Each of a sweeper's two litter tubs has to seal against the sheet-metal deck above it, so that the fan draws its air through the tub. The tub's mouth is 228 x 208 mm with 20 mm corners. The deck's opening lies inside that outline. With the tub home, its flat top is 14 mm below the deck, give or take 3 mm for the moulding.

The tub arrives from behind on slides that climb at 3 degrees, so it rubs along the seal as it closes, and it is taken out daily. Suction is about 2 kPa, and the air is dusty and damp. We need 300 seals a year.

The gap can be anything from 11 to 17 mm, so the seal must be soft and thick rather than accurate. Foam 20 mm thick is squeezed by 6 mm at the nominal gap, by 3 at the widest and by 9 at the narrowest, so it always touches.

It is a plain ring, 16 mm wide, round the 228 x 208 mouth: 260 x 240 outside. At a 3 degree climb the 6 mm of squeeze builds up along the ring's two sides over the last 115 mm of travel, and a ring nearly as wide as it is thick resists being rolled over by that rubbing. With a plain mouth its rear side fails: it hangs into the open mouth until the last 16 mm, when the mouth's rear edge strikes it 5 mm above its foot, or 8 mm at the narrowest gap, and pushes it over instead of sliding under it. So the tub's designer is asked for a lip along the mouth's rear edge and rear corners that slopes down into the mouth by 10 mm over 15 mm, to lead the foam up on to the tub's top. Even at the narrowest gap the lip's tip passes 2.6 mm under the foam, and the ring's rear side comes to rest on the flat top behind the lip. A longer lip would crowd the hand on the tub's carrying bar, which lies 36 mm from that edge. Before seals are made, one tub with the lip must show, at the narrowest gap, that the foam rides up it, and that the ring's front side rides up the tub's front edge, which is rounded by 12 mm. It is glued to the deck, so it stays behind when the tub leaves.

Laser cutting from sheet needs no tool at 300 a year, and does not crush the thick foam while cutting, as a die would.

The model, in CadQuery:

```python
"""Deck gasket."""

import cadquery as cq

HOPPER_MOUTH = [(-98, -104, 20), (130, -104, 20), (130, 104, 20), (-98, 104, 20)]
GASKET_T, GASKET_W = 20, 16  # soft foam, which each hopper squeezes by 6, give or take 3 for its moulding


def gasket_round(opening):
    (u0, v0, radius), (u1, v1, _) = opening[0], opening[2]
    length, width = u1 - u0, v1 - v0
    middle = cq.Workplane("XY", origin=((u0 + u1) / 2, (v0 + v1) / 2, 0))
    outer = (
        middle.rect(length + 2 * GASKET_W, width + 2 * GASKET_W)
        .extrude(GASKET_T)
        .edges("|Z")
        .fillet(radius + GASKET_W)
    )
    inner = middle.rect(length, width).extrude(GASKET_T).edges("|Z").fillet(radius)
    return outer.cut(inner)


def make_deck_gasket():
    return gasket_round(HOPPER_MOUTH)


result = make_deck_gasket()
```
